We need a piece between the last motor in the robot's wrist and its reducer, which is open at the back and full of grease. None may reach the motor. 300 a year.

Take the motor's flange face as z = 0, with z toward the tool. The motor has a 30 mm pilot, 2.5 high, an 8 mm shaft, and two M4 screws on a 46 mm circle at 45° and 225°, which stand 5 mm out of its flange.

The wrist's nose ends at z = 4, with a 56 mm H7 bore and eight M3 threads on a 63 mm circle, the first at 22.5°. The reducer's back is at z = 7: flange 70, the same eight screws, and a 40.4 mm opening. A 1.5 mm O-ring of 50 mm bore lies in that back face and seals against the new piece. Its rotating cam starts at z = 10. Peak torque on the reducer is 23 N m.

Use an 8 × 18 × 5 lip seal on the shaft and a 1.5 mm O-ring round the motor's pilot.

Motor, wrist and reducer must share one axis, so I turn all the locating diameters on one ring of 6061.

From the motor side, a 30 mm bore takes the pilot, with an O-ring groove 2 mm wide and 1.2 deep at its mouth. Outside, 55.98 mm fits the wrist's bore for 4 mm. A 70 mm flange, 3 mm thick, fills the space between nose and reducer. A 40.38 mm spigot, 2 mm high, centres the reducer and ends 1 mm before the cam.

The lip seal sits in an 18 mm seat against a shoulder with a 15 mm bore. It is pressed in from the motor side, so the shoulder stands between it and the reducer.

The eight long M3 screws pass 3.4 mm holes and clamp reducer and adapter to the nose together. The 23 N m goes straight into the wrist that way. The adapter's two M4 threads hold only the motor. They go right through, so thread lock has to seal them against the grease.

CAD program (FreeCAD, mm):

```python
"""J6 adapter."""

import math
import FreeCAD as App
import Part
from FreeCAD import Vector

LEAD_IN = 0.5
WRIST_BORE = 57
ADAPTER_FLANGE = 3
ADAPTER_BOSS = 4
SHAFT_SEAL = (18, 5)

M50_PILOT, M50_CIRCLE, M50_SCREW = 30, 46, 4
R6_FLANGE, R6_CIRCLE, R6_COUNT, R6_SCREW, R6_OUT = 70, 63, 8, 3, 40
FIT = 0.02
GROOVE = (2, 1.2)
CLEAR = {3: 3.4, 4: 4.5, 5: 5.5, 6: 6.6, 8: 9}


def ring(circle, count, start=0):
    return [polar(circle / 2, start + 360 * k / count) for k in range(count)]


def polar(radius, angle):
    return radius * math.cos(math.radians(angle)), radius * math.sin(math.radians(angle))


def turned(profile):
    """Revolves a profile of (r, z)."""
    points = [Vector(r, 0, z) for r, z in profile]
    face = Part.Face(Part.makePolygon(points + points[:1]))
    return face.revolve(Vector(0, 0, 0), Vector(0, 0, 1), 360)


ADAPTER_T, ADAPTER_SPIGOT = ADAPTER_BOSS + ADAPTER_FLANGE, (R6_OUT + 0.4 - FIT, 2)
SEAL_SEAT, SEAL_SHOULDER = (2.7, 8), 15  # the lip seal's seat, from and to, and the bore behind it
ADAPTER_PROFILE = [(M50_PILOT / 2 + GROOVE[0], 0), ((WRIST_BORE - 1 - FIT) / 2 - LEAD_IN, 0), ((WRIST_BORE - 1 - FIT) / 2, LEAD_IN),
                   ((WRIST_BORE - 1 - FIT) / 2, ADAPTER_BOSS), (R6_FLANGE / 2, ADAPTER_BOSS),
                   (R6_FLANGE / 2, ADAPTER_T), (ADAPTER_SPIGOT[0] / 2, ADAPTER_T), (ADAPTER_SPIGOT[0] / 2, ADAPTER_T + ADAPTER_SPIGOT[1] - LEAD_IN),
                   (ADAPTER_SPIGOT[0] / 2 - LEAD_IN, ADAPTER_T + ADAPTER_SPIGOT[1]), (SEAL_SHOULDER / 2, ADAPTER_T + ADAPTER_SPIGOT[1]),
                   (SEAL_SHOULDER / 2, SEAL_SEAT[1]), (SHAFT_SEAL[0] / 2, SEAL_SEAT[1]), (SHAFT_SEAL[0] / 2, SEAL_SEAT[0] + 0.8),
                   (SHAFT_SEAL[0] / 2 + 0.3, SEAL_SEAT[0]), (M50_PILOT / 2, SEAL_SEAT[0]),
                   (M50_PILOT / 2, GROOVE[1] + 0.3), (M50_PILOT / 2 + 0.3, GROOVE[1]), (M50_PILOT / 2 + GROOVE[0], GROOVE[1])]

motor_screws = [Part.makeCylinder(M50_SCREW / 2, ADAPTER_T + 1.5, Vector(x, y, 0))
                for x, y in ring(M50_CIRCLE, 2, 45)]
reducer_screws = [Part.makeCylinder(CLEAR[R6_SCREW] / 2, ADAPTER_FLANGE + 0.3, Vector(x, y, ADAPTER_T), Vector(0, 0, -1))
                  for x, y in ring(R6_CIRCLE, R6_COUNT, 180 / R6_COUNT)]

piece = turned(ADAPTER_PROFILE).cut(motor_screws + reducer_screws)

result = piece
Part.show(result)
```
